- Hand wheel and sole of a screw foot. The user turns two of them to level a laboratory balance.
- Stud: M8, vertical, with a knurled head 11 mm across that lies 2.5 to 11.5 mm above the table. Wheel and stud must never part or slip.
- Balance: its flat underside is 19 mm above the table at mid-travel. The wheel must allow 5 mm of upward travel and then act as the stop. Behind the stud, a wall of the housing stands 29 mm from the axis.
- Force: up to 36 N down through the sole. Turning takes at most 0.1 N m by estimate, with fingertips, from the side.
- Bench use at 10 to 30 °C.
- Needed: 6,000 a year.

I mould the wheel in ABS directly over the stud. The plastic fills the knurl and closes above and below the head, so the joint needs neither adhesive nor a second operation.

The wheel is 41 mm across its ribs. At 0.1 N m that asks about 0.1 / 0.0205 = 5 N at the rim, which fingertips manage. Sixteen ribs stand 1 mm proud of the rim for grip. The top face lies at 14 mm, so the wheel meets the underside after exactly 5 mm.

A solid disc would sink as it cools. I leave the underside open, with a wall of about 2.2 mm, and the stud's head fills the core of the hub, which leaves 2.5 to 2.9 mm of plastic round it.

The hub alone reaches the table. It is 16 mm across with a 2 mm radius at its edge, while the rim ends 5 mm higher. The rim therefore never drags on the table, and friction acts on a small radius when the foot is turned. The gap is too low for a finger, so the grip is on the ribs from the side.

The model, in CadQuery:

```python
"""Foot wheel."""

from math import radians, tan
import cadquery as cq

DRAFT = 2
FOOT_D = 41
FOOT_Z = 5
FOOT_TOP_Z = 14
FOOT_RIBS = 16
SOLE_D = 17  # about the hub's width at its top; the sole is 1 less across
STUD_D = 8
STUD_L = 36
KNURL_D = 11
KNURL_Z = (2.5, 11.5)


def slope(angle):
    return tan(radians(angle))


def turned(profile):
    return cq.Workplane("XZ").polyline(profile).close().revolve(360, (0, 0), (0, 1))


def boss(tip_z, root_z, d, draft=DRAFT):
    """A drafted round boss or core pin, d across at its tip."""
    return turned([(0, tip_z), (d / 2, tip_z), (d / 2 + abs(root_z - tip_z) * slope(draft), root_z), (0, root_z)])


STUD_HEAD = [(KNURL_D / 2 - 0.5, KNURL_Z[0]), (KNURL_D / 2, KNURL_Z[0] + 0.5), (KNURL_D / 2, KNURL_Z[1])]
STUD_SHANK = [(STUD_D / 2 + 0.5, KNURL_Z[1]), (STUD_D / 2, KNURL_Z[1] + 0.5), (STUD_D / 2, STUD_L - 0.8), (STUD_D / 2 - 0.8, STUD_L)]


def make_foot_stud():
    return turned([(0, KNURL_Z[0]), *STUD_HEAD, *STUD_SHANK, (0, STUD_L)])


def foot_form(grow, reach=0):
    """The section of the foot's wheel, grown outward."""
    rim, top = FOOT_D / 2 - 1 + grow, FOOT_TOP_Z + min(grow, 0)
    return (
        cq.Workplane("XZ")
        .moveTo(rim, FOOT_Z + 1.5)
        .threePointArc((rim - 2.6, (FOOT_Z + 1.5 + top) / 2 + 0.4), (rim - 7, top))
        .lineTo(reach, top)
        .lineTo(reach, FOOT_Z)
        .lineTo(rim + 0.05, FOOT_Z)
        .close()
    )


wheel = foot_form(0).revolve(360, (0, 0), (0, 1))

# drafted ribs, 1.4 thick at the top
rib_h = FOOT_TOP_Z - FOOT_Z
grow = rib_h * slope(DRAFT)
rib_pad = (
    cq.Workplane("XY", origin=(FOOT_D / 2, 0, FOOT_Z))
    .rect(FOOT_D + 2 * grow, 1.4 + 2 * grow)
    .workplane(offset=rib_h)
    .rect(FOOT_D, 1.4)
    .loft(ruled=True)
)
rib = foot_form(1, 11).extrude(2, both=True).intersect(rib_pad)
for i in range(FOOT_RIBS):
    wheel = wheel.union(rib.rotate((0, 0, 0), (0, 0, 1), i * 360 / FOOT_RIBS))

wheel = wheel.cut(foot_form(-2.2).revolve(360, (0, 0), (0, 1)))
wheel = wheel.union(boss(0, FOOT_TOP_Z - 1, SOLE_D - 1))
wheel = wheel.faces("<Z").edges().fillet(2)
wheel = wheel.cut(make_foot_stud())

result = wheel
```
